The on/off key of a toy's radio handset sits between a latching switch on the circuit board and the handset's front shell.

Heights are from the board's top face, on the switch's axis.
- Switch body: 5.8 mm square, 4.5 mm high.
- Plunger: 2.5 mm round, top at 8.0 mm. It travels 1.5 mm and stays down when on.
- Shell: from 11.6 to 13.2 mm, with a 12.4 mm round hole.

A thumb must find the key in both positions. It must follow the plunger both ways, not rattle, and not come out if a child pulls at it. The shell is lowered over it during assembly. Thumb force is up to about 20 N. We need 30,000 a year, one to a handset.

To be felt when on, the top has to stay above the shell after 1.5 mm of travel. It stands at 15.2 mm, so 2 mm proud when off and 0.5 mm when on.

The key is 12 mm across, with 0.2 mm all round in the hole. A 13.6 mm flange lies 0.4 mm under the shell and can't pass the hole, so pulling doesn't free the key.

A central stem grips the plunger: its 2.46 mm bore is a light press fit, 1.7 mm deep. That stops rattle and takes the key back up with the plunger. The stem ends at 6.3 mm; pressed, it comes to 4.8 mm and still clears the switch body by 0.3 mm.

The rest is a hollow ABS cup with a 1.4 mm top and a 1.2 mm wall. It draws straight from a two-part mould.

The stem is a cross of two ribs, 0.8 mm thick at the top and 0.6 mm at the foot. A round stem would be solid above its bore, and 4.9 mm thick where it meets the 1.4 mm top, so the face would sink in the middle.

The bore parts the end of the cross into four fingers. The ribs are 7 mm wide, which makes each finger 2.2 mm deep. At 4.9 mm wide the fingers would be 1.1 mm deep, and about a quarter as strong against a thumb that presses off centre.

The model, in build123d:

```python
"""Power key. Pressed onto the plunger of its latching switch."""

import math
from build123d import *

DRAFT = 1.0
LEAST_DRAFT = 0.6
ABS_PRESS = 0.02
BOARD_T = 1.6
PAD_WALL = 1.6
PAD_FRONT = 13
PAD_POWER_D = 12
PAD_BOARD_Z = -1.8


def outline(corners):
    """A face through corners (x, y) or (x, y, radius)."""
    if sum(a[0] * b[1] - a[1] * b[0] for a, b in zip(corners, [*corners[1:], corners[0]])) < 0:
        corners = corners[::-1]
    points, turns = [Vector(c[0], c[1]) for c in corners], []
    for k, (p, corner) in enumerate(zip(points, corners)):
        r = corner[2] if len(corner) > 2 else 0
        a, b = (points[k - 1] - p).normalized(), (points[(k + 1) % len(points)] - p).normalized()
        half = math.acos(max(-1, min(1, a.dot(b)))) / 2
        turns.append((p + a * (r / math.tan(half)), p + (a + b).normalized() * (r / math.sin(half) - r), p + b * (r / math.tan(half))) if r else (p,))
    edges = [Edge.make_three_point_arc(*t) for t in turns if len(t) == 3]
    edges += [Edge.make_line(s[-1], t[0]) for s, t in zip(turns, turns[1:] + turns[:1]) if (s[-1] - t[0]).length > 1e-5]
    face = Face(Wire(edges))
    return face if face.normal_at().Z > 0 else -face


def oblong(x0, x1, y0, y1, r=0):
    return [(x0, y0, r), (x1, y0, r), (x1, y1, r), (x0, y1, r)]


def prism(corners, z0, z1, mode=Mode.ADD, taper=DRAFT, on=Plane.XY):
    """Extrudes an outline from z0, narrowing toward z1."""
    face = on * Pos(Z=z0) * (corners if isinstance(corners, Face) else outline(corners))
    return extrude(face if z1 > z0 else -face, abs(z1 - z0), taper=taper, mode=mode)


def bosses(spots, d, z0, z1, mode=Mode.ADD, taper=DRAFT, on=Plane.XY):
    """Round bosses, d across at z0 and narrowing toward z1."""
    high, foot = abs(z1 - z0), (Align.CENTER, Align.CENTER, Align.MIN)
    with Locations(*(on.location * Location((*p, z0), (0 if z1 > z0 else 180, 0, 0)) for p in spots)):
        if taper:
            return Cone(d / 2, d / 2 - high * math.tan(math.radians(taper)), high, align=foot, mode=mode)
        return Cylinder(d / 2, high, align=foot, mode=mode)


def holes(spots, d, z0, z1, taper=0, on=Plane.XY):
    return bosses(spots, d, z0, z1, Mode.SUBTRACT, taper, on)


def turned(section, mode=Mode.ADD):
    """Revolves a section of corners (r, z) about z."""
    return revolve(Plane.XZ * outline(section), Axis.Z, mode=mode)


MIDDLE = [(0, 0)]
STEM_D = 2.5
BUTTON_SEAT = 8
KEY_GAP = 0.4
KEY_H = PAD_FRONT + 2 - PAD_BOARD_Z - BOARD_T
KEY_FLANGE = KEY_H - 2 - PAD_WALL - KEY_GAP
RIB_T, RIB_W = 0.8, 7


def key(d):
    """A hollow cup without its stem; the flange lies under the handset's face."""
    r, flange = d / 2, KEY_FLANGE
    with BuildPart() as part:
        turned([(0, KEY_H - 1.4), (r - 1.3, KEY_H - 1.4), (r - 1.2, flange - 1), (r + 0.8, flange - 1), (r + 0.8, flange), (r, flange), (r - 0.1, KEY_H, 1), (0, KEY_H)])
    return part.part


foot = BUTTON_SEAT - 1.7
with BuildPart() as part:
    add(key(PAD_POWER_D))
    for x, y in ((RIB_W / 2, RIB_T / 2), (RIB_T / 2, RIB_W / 2)):  # the stem is a cross, thin enough not to sink the face
        prism(oblong(-x, x, -y, y), KEY_H - 1, foot, taper=LEAST_DRAFT)
    holes(MIDDLE, STEM_D - 2 * ABS_PRESS, foot, BUTTON_SEAT)

result = part.part
```
